- Joins the top bar of a small sensor portal to its upright, inside the corner; 2 a year, one for each end.
- Datum: the inner corner, where upright, bar front and bar top meet. Measure inward along the bar, back from the bar's front leg, and down from its top leg.
- Upright: flat bar 4 thick and 20 wide; hole 3.4 at 10 back, 8.5 down.
- Bar: angle, 2 thick, top leg reaching 18 back; hole 3.4 in the front leg at 6 inward, 4 down.
- Loads on each corner: 50 N upward when the car is lifted by the bar; 25 N along the bar and about 2 Nm of racking from a side knock.
- The same part must fit both ends.

Racking decides the size: the block needs broad faces against both the upright and the bar. I use 12 mm square 6061 bar, sawn 20 long to match the upright's width.

Its top lies under the bar's top leg, so a twist of 2 Nm is met over 12 mm of contact and not by the screws' friction alone. With a lever of 6 mm to the bar's screw that is about 330 N, which an M3 screw carries in shear.

Two M3 threads at right angles would meet if both ran through the middle. One goes straight through, 8.5 below the top; the other enters the front face 4 below the top and stops 8 deep. That leaves 1.5 mm between them in height.

Since the first thread is open at both ends, the block fits the left and the right corner alike.

The part in build123d (millimetres):

```python
"""Corner block."""

from functools import cache
from build123d import *

M3 = 3
POST_TAP = 8
PORTAL_TOP = 260
UPRIGHT_W = 20
BAR_T = 2
CORNER_BLOCK, BAR_SCREW_Z, CORNER_SCREW_Z = 12, 254, 249.5
CUT = Mode.SUBTRACT
X = (1, 0, 0)
Y = (0, 1, 0)


def block(x0, x1, y0, y1, z0, z1, mode=Mode.ADD):
    with Locations(((x0 + x1) / 2, (y0 + y1) / 2, (z0 + z1) / 2)):
        Box(abs(x1 - x0), abs(y1 - y0), abs(z1 - z0), mode=mode)


def boss(start, way, d, length, mode=Mode.ADD):
    with Locations(Plane(start, z_dir=way).location):
        Cylinder(d / 2, length, align=(Align.CENTER, Align.CENTER, Align.MIN), mode=mode)


def hole(start, way, d, depth):
    boss(start, way, d, depth, CUT)


def through(centre, way, d, length=80):
    hole(Vector(centre) - Vector(way) * length / 2, way, d, length)


CORNER_Z = PORTAL_TOP - BAR_T - CORNER_BLOCK / 2


@cache
def make_corner_block():
    """About its centre."""
    h = CORNER_BLOCK / 2
    with BuildPart() as corner:
        block(-h, h, -UPRIGHT_W / 2, UPRIGHT_W / 2, -h, h)
        through((0, 0, CORNER_SCREW_Z - CORNER_Z), X, M3)
        hole((0, -UPRIGHT_W / 2, BAR_SCREW_Z - CORNER_Z), Y, M3, POST_TAP)
    return corner.part


result = make_corner_block()
```
